Along each short end of a water tank, under its floor, runs a member that passes the load to three levelling feet. The floor's underside is 150 mm above ground, and the member fits between front and rear walls, 2,294 mm apart. Each foot screws into a threaded plate, 80 mm square and 20 mm thick, welded under the member with its lower face 50 mm above ground. From the member's front end the feet stand at 47, 1,147 and 2,247 mm. Their M20 studs may rise 15 mm past the plate. One foot can carry 55 kN when the tank is full and loaded. The yearly need is 240.

Between the floor and the threaded plates there are exactly 80 mm, so I choose a hollow section 80 mm high. It is 100 mm wide, which leaves 10 mm on each side of the 80 mm plate for a fillet weld. Only 1 mm of that is flat, as the tube's corners are 9 mm round, but under a weld with 5 mm legs the corner falls away by just 0.9 mm.

At a foot the load goes up through the two side walls. Over the plate's 80 mm length, 55 kN on two walls of 6 mm is 57 MPa, well inside what S235 takes. The bottom wall works harder: the plate's edge lies 7 mm inside the middle of each side wall, and the bottom wall bends across that gap. Welded to the plate and held by the side wall, it yields at 2 × 235 × 6² / 4 × 80 / 7 = 48 kN a side, or 97 kN for both, against 55 kN. So no stiffener is needed inside the tube.

The stud has to rise when the machine is set low, so the bottom wall has a 22 mm hole above each plate, 1 mm clear all round. The top wall stays whole, because the tank floor lies on it. The tube is sawn to 2,294 mm and the three holes are drilled from below; nothing else is machined, as the threads are in the plates.

CAD program (FreeCAD, mm):

```python
"""Foot bearer. x runs rearward from the tank's front, with the member's front end at x = 98; z runs up from the ground."""

import FreeCAD as App
import Part
from FreeCAD import Vector

UP = Vector(0, 0, 1)
PLATE = 8
TANK_DEPTH = 2400
FLOOR_Z = 150
TOE_X = 90
FLOOR_X = (TOE_X + PLATE, TANK_DEPTH - PLATE)
FOOT_BEARER = (100, 80, 6)
FOOT_XS = (145, 1245, 2345)


def rounded_bar(middle, w, h, radius, start, end):
    """A bar along x, centred on middle (y, z), with its long edges rounded."""
    y, z = middle
    bar = Part.makeBox(end - start, w, h, Vector(start, y - w / 2, z - h / 2))
    long_edges = [e for e in bar.Edges if e.BoundBox.XLength > (end - start) / 2]
    return bar.makeFillet(radius, long_edges)


def hollow_section(middle, section, start, end):
    """Rectangular hollow section: (width, height, wall), corners 1.5 walls round."""
    w, h, wall = section
    outside = rounded_bar(middle, w, h, 1.5 * wall, start, end)
    inside = rounded_bar(middle, w - 2 * wall, h - 2 * wall, 0.5 * wall, start, end)
    return outside.cut(inside)


def drill(shape, points, way, d, depth):
    return shape.cut([Part.makeCylinder(d / 2, depth, p, way) for p in points])


def make_foot_bearer():
    tube = hollow_section((0, FLOOR_Z - FOOT_BEARER[1] / 2), FOOT_BEARER, *FLOOR_X)
    return drill(tube, [Vector(x, 0, FLOOR_Z - FOOT_BEARER[1]) for x in FOOT_XS], UP, 22, FOOT_BEARER[2])


result = make_foot_bearer()
Part.show(result)
```
